A removable panel on the right side of a water bath covers the opening through which heater and sensors are changed, lets warm air out of the electrical bay and holds one of the two carrying pockets. From the centre of that opening, which is 280 x 190 mm, the wall has 2.3 mm screw holes 151 mm to each side and 104 mm up and down, and the pocket, 138.6 x 30.6 mm with snap barbs for a wall of up to 1.85 mm, sits 52 mm toward the front and 28 mm up. Half of the 23 kg bath hangs on the pocket when it is carried, 115 N upward; air enters the bay through about 1,570 mm² of slots in the base, water may drip down the outside, and 1,000 panels are needed a year. The bay holds mains wiring, so an earth lead runs to an M4 x 10 weld stud on the panel's inner face, 74 mm straight below the centre of the opening.

The panel has to close, ventilate and carry. It is punched from 1.5 mm mild steel on a turret punch, which also presses the louvres, and is powder coated. With its coat the sheet still fits under barbs made for 1.85 mm. The coat insulates, so the screws can't be relied on to earth the panel. The earth stud does that: it is a separate part, not in the program below, and is welded on before coating, with its thread masked to stay bare.

At 324 x 222 mm it laps the opening by 22 mm at the ends and 16 mm above and below. It lies on the wall, so the wall needs no recess. Four 3.6 mm holes take 2.9 mm screws, and in a lift the two toward the front carry 115 x 203 / 302 = 77 N, or 39 N each.

Seven louvres stand toward the rear, clear of the pocket. Each is 60 mm long and opens downward, so drips run over it and not in. An opening is 4.5 mm high and on average 52.5 mm wide, which makes 7 x 236 = 1,650 mm² in all, slightly more than the inlet slots. They are 17.5 mm apart, which leaves 6.5 mm of flat metal between neighbours for the forming tool.

The part in CadQuery (millimetres):

```python
"""Service panel. Lies on the casing, not sunk into it"""

import cadquery as cq

T = 1.5
CLEAR = 3.6
PANEL_Y, PANEL_Z, PANEL_L, PANEL_H, PANEL_R = 220, 134, 324, 222, 3
PANEL_SCREWS = [(u, v) for u in (-151, 151) for v in (-104, 104)]
HANDLE_Y = 168
HANDLE_Z = 162
POCKET_L = 139
POCKET_H = 31
LOUVRE_L, LOUVRE_W, LOUVRE_H = 60, 11, 6
LOUVRES = [(88, -54.5 + 17.5 * k) for k in range(7)]


def both(*half):
    """A symmetric line from its right half."""
    return [*half, *[(-u, v) for u, v in reversed(half)]]


# flat slopes
hood = (
    cq.Workplane("YZ")
    .polyline([(-LOUVRE_W / 2, 0), (LOUVRE_W / 2, 0), (-LOUVRE_W / 2, LOUVRE_H)])
    .close()
    .extrude(LOUVRE_L / 2, both=True)
    .intersect(
        cq.Workplane("XZ")
        .polyline(both((LOUVRE_L / 2, 0), (LOUVRE_L / 2 - LOUVRE_H, LOUVRE_H)))
        .close()
        .extrude(LOUVRE_W, both=True)
    )
)
hoods = cq.Workplane("XY").pushPoints(LOUVRES).eachpoint(lambda loc: hood.val().moved(loc))

panel = (
    cq.Workplane("XY")
    .rect(PANEL_L, PANEL_H)
    .extrude(T)
    .edges("|Z")
    .fillet(PANEL_R)
    .cut(cq.Workplane("XY").pushPoints(PANEL_SCREWS).circle(CLEAR / 2).extrude(T))
    .cut(
        cq.Workplane("XY")
        .center(HANDLE_Y - PANEL_Y, HANDLE_Z - PANEL_Z)
        .rect(POCKET_L, POCKET_H)
        .extrude(T)
    )
    .union(hoods.translate((0, 0, T)))
    .cut(hoods)
)

result = panel
```
